A quadcopter's battery deck, 142 × 58 mm, hangs below its lower hub plate with a gap between them, and this part fills the gap at each end of the deck. Measured along the deck from its middle, battery straps 20 mm wide and 2 mm thick pass through the gap at 30 mm, and must slide freely when the battery is changed. Two 6 mm dowels, 56 mm from the middle and 18 mm either side of the centre line, run through plate, spacer and deck. The battery pulls with up to 31 N in a hard landing, shared by both ends. Two are needed a year.

A strip of 4 mm birch plywood leaves the 2 mm straps another 2 mm to slide in. It is routed to 58 × 24 mm with 2 mm corner radii, so that it finishes flush with the deck's end and sides.

Its inner edge comes 47 mm from the deck's middle, 7 mm clear of the strap's edge at 40 mm. The glued face is about 58 × 24 − 2 × 29 = 1,330 mm². Half of the 31 N over that area is 0.012 MPa. The strap pulls 29 mm inboard of the face's middle, though, which bends the joint open: 15.5 × 29 = 450 N mm over 58 × 24² / 6 = 5,570 mm³ adds 0.08 MPa at the inner edge. The sum, 0.09 MPa, is still far below the 1 MPa or more that wood glue holds on plywood, so the joint needs no screws.

The two dowel holes are 6.1 mm, an easy fit that still lines up the layers while the glue sets. They lie 3 mm inboard of the strip's middle, and have a 0.3 mm lead-in on the top face.

The part in FreeCAD (millimetres):

```python
"""Deck spacer. The origin is the middle of its underside, 59 mm from the deck's middle; +X points to the deck's near end."""

import FreeCAD as App
import Part
from FreeCAD import Vector

CHAMFER = 0.3
PLY = 4
DECK_L, DECK_W, DECK_CORNER = 142, 58, 2
SPACER_L = 24
SPACER_X = (DECK_L - SPACER_L) / 2
DOWEL_HOLE = 6.1
DOWEL_X = 56
DOWEL_Y = 18
SPACER_DOWELS = [(DOWEL_X - SPACER_X, v * DOWEL_Y) for v in (1, -1)]

strip = Part.makeBox(SPACER_L, DECK_W, PLY, Vector(-SPACER_L / 2, -DECK_W / 2, 0))
corners = [e for e in strip.Edges if e.BoundBox.ZLength > PLY / 2]
result = strip.makeFillet(DECK_CORNER, corners)

for x, y in SPACER_DOWELS:
    r = DOWEL_HOLE / 2
    result = result.cut(Part.makeCylinder(r, PLY, Vector(x, y, 0)))
    result = result.cut(Part.makeCone(r, r + CHAMFER, CHAMFER, Vector(x, y, PLY - CHAMFER)))

Part.show(result)
```
